Each of a robot's two shelves is a moulded tray on a metal plate. Seen from below, the plate, ribs and screw bosses are ugly and catch dirt, so they need a cover. 6,000 a year.

In mm from the middle of the tray's top face, y toward the robot's column:
- Tray: a rounded square, 358 × 322, with 110 corners. Its rim ends 9 below the top.
- Plate: 190 wide, from 11 to 15.8 below the top. It starts at y -104 and runs out past the front edge to the column.
- Six 3.5 mm tapping screws come up from below through the plate into the tray, at x ±80 and y -90, 0 and 90.
- Shoppers lift bottles out underneath, so nothing may hang lower than 25 or catch a cap.
- Wiped daily; carries no goods.

I make the cover a shallow ABS dish, 8.9 mm high, or 11.9 with the rings under its floor, moulded with its floor 2.5 mm thick. The floor lies against the plate, and the six screws that hold the tray pass through 4.2 mm holes in it, so the cover needs no fastening of its own. The floor ends 18.3 mm below the tray's top, and the screw heads about 21.

The rim follows the tray's outline, about 1 mm inside it, and stops 0.4 mm below the tray's edge. From there the sides slope in by 15 mm. A bottle cap that touches them is led outward instead of catching, and the slope gives the mould ample draft.

The screw heads stand almost 3 mm below the flat floor with upright edges, and a cap drawn out along a plain floor would catch on them. So each hole has a ring round it on the underside, 3 mm high and 9 mm across inside, with its outside sloping from 12 mm across at the bottom to 24 mm at the floor. A solid ring would be almost twice as thick as the floor and leave sink marks, so it is hollowed from above, under its slope, to walls of about 2.5 mm. The plate covers the hollows. With the rings the cover ends 21.3 mm below the tray's top, still within the 25.

At the front a 192 mm gap lets the plate out with 1 mm on each side. From y 132 outward the floor is cut away there as well, since the sloping edge would leave only a thin feather under the plate.

The part in FreeCAD (millimetres):

```python
"""Tray cover."""

import math

import FreeCAD as App
import Part
from FreeCAD import Vector

SEAM = 0.4
DRAFT = 1
FAR = 300  # well beyond the cover
TRAY = (179, 161, 110)
TRAY_EDGE = 9
TRAY_RIB = 11
TRAY_SCREWS = [(x, y) for x in (-80, 80) for y in (-90, 0, 90)]
OVAL_ANGLE = 12  # half the angle of an oval's flat arcs
CARRIER_T = 4.76
CARRIER_W = 190
RING_D, RING_H, RING_SLOPE = 12, 3, 63.4  # ring round each screw head: width at the bottom, height, degrees from upright
UP = Vector(0, 0, 1)
DOWN = Vector(0, 0, -1)


def oval_radii(a, b, r):
    """Radii of the end and side arcs of an oval with half sizes a and b and corners r."""
    s, t = math.sin(math.radians(OVAL_ANGLE)), math.tan(math.radians(OVAL_ANGLE / 2))
    return r + (a - r - t * (b - r)) / (1 - t * t) / s, r + (b - r - t * (a - r)) / (1 - t * t) / s


def arc(x, y, z, r, start, stop):
    """An arc about (x, y, z) between two angles in degrees."""
    angles = [math.radians(angle) for angle in (start, (start + stop) / 2, stop)]
    return Part.Arc(*[Vector(x + r * math.cos(angle), y + r * math.sin(angle), z) for angle in angles]).toShape()


def oval(a, b, r, inset, z):
    """A rounded square of eight tangent arcs."""
    end, side = oval_radii(a, b, r)
    # Centre of the corner arc at +x +y
    x = a - side + (side - r) * math.cos(math.radians(OVAL_ANGLE))
    y = (side - r) * math.sin(math.radians(OVAL_ANGLE))
    arcs = [
        (a - side, 0, side, 0),
        (x, y, r, 45),
        (0, b - end, end, 90),
        (-x, y, r, 135),
        (side - a, 0, side, 180),
        (-x, -y, r, 225),
        (0, end - b, end, 270),
        (x, -y, r, 315),
    ]
    edges = []
    for cx, cy, radius, middle in arcs:
        half = OVAL_ANGLE if middle % 90 == 0 else 45 - OVAL_ANGLE
        edges.append(arc(cx, cy, z, radius - inset, middle - half, middle + half))
    return Part.Wire(edges)


def peg(at, way, d, length, draft=DRAFT):
    """A round boss or core pin that is d across at its start and widens by its draft."""
    return Part.makeCone(d / 2, d / 2 + length * math.tan(math.radians(draft)), length, at, way)


def brick(x0, x1, y0, y1, z0, z1):
    return Part.makeBox(x1 - x0, y1 - y0, z1 - z0, Vector(x0, y0, z0))


def tray_cover_forms():
    floor, rim = -TRAY_RIB - CARRIER_T, -TRAY_EDGE - SEAM

    outside = Part.makeLoft([oval(*TRAY, 16, floor - 2.5), oval(*TRAY, 1.2, rim - 1.5), oval(*TRAY, 0.6, rim + 1)], True, True)
    outside = outside.multiFuse([peg(Vector(x, y, floor - 2.5 - RING_H), UP, RING_D, RING_H + 1, RING_SLOPE) for x, y in TRAY_SCREWS]).removeSplitter()  # rings that lead caps past the screw heads
    for x, y in TRAY_SCREWS:
        outside = outside.cut(peg(Vector(x, y, floor - 2.5), DOWN, 9, RING_H + 1))

    inside = Part.makeLoft([oval(*TRAY, 16.5, floor), oval(*TRAY, 4.5, rim)], True, True)
    inside = inside.fuse(brick(-FAR, FAR, -FAR, FAR, rim, rim + 50)).removeSplitter()
    inside = inside.fuse(brick(-CARRIER_W / 2 - 1, CARRIER_W / 2 + 1, 100, FAR, floor, 0)).removeSplitter()  # way for the plate, whose sizes are CARRIER_W and CARRIER_T
    inside = inside.fuse(brick(-CARRIER_W / 2 - 1, CARRIER_W / 2 + 1, 132, FAR, floor - 4, 0)).removeSplitter()
    inside = inside.multiFuse([Part.makeCylinder(4.2 / 2, 5, Vector(x, y, floor - 4)) for x, y in TRAY_SCREWS]).removeSplitter()
    # Hollows in the rings, which leave the screws' seats solid
    inside = inside.multiFuse([peg(Vector(x, y, floor - 2.7), UP, RING_D, 3.7, RING_SLOPE).cut(peg(Vector(x, y, floor + 2), DOWN, 14, 6)) for x, y in TRAY_SCREWS]).removeSplitter()
    return outside, inside


outside, inside = tray_cover_forms()
result = outside.cut(inside).removeSplitter()
Part.show(result)
```
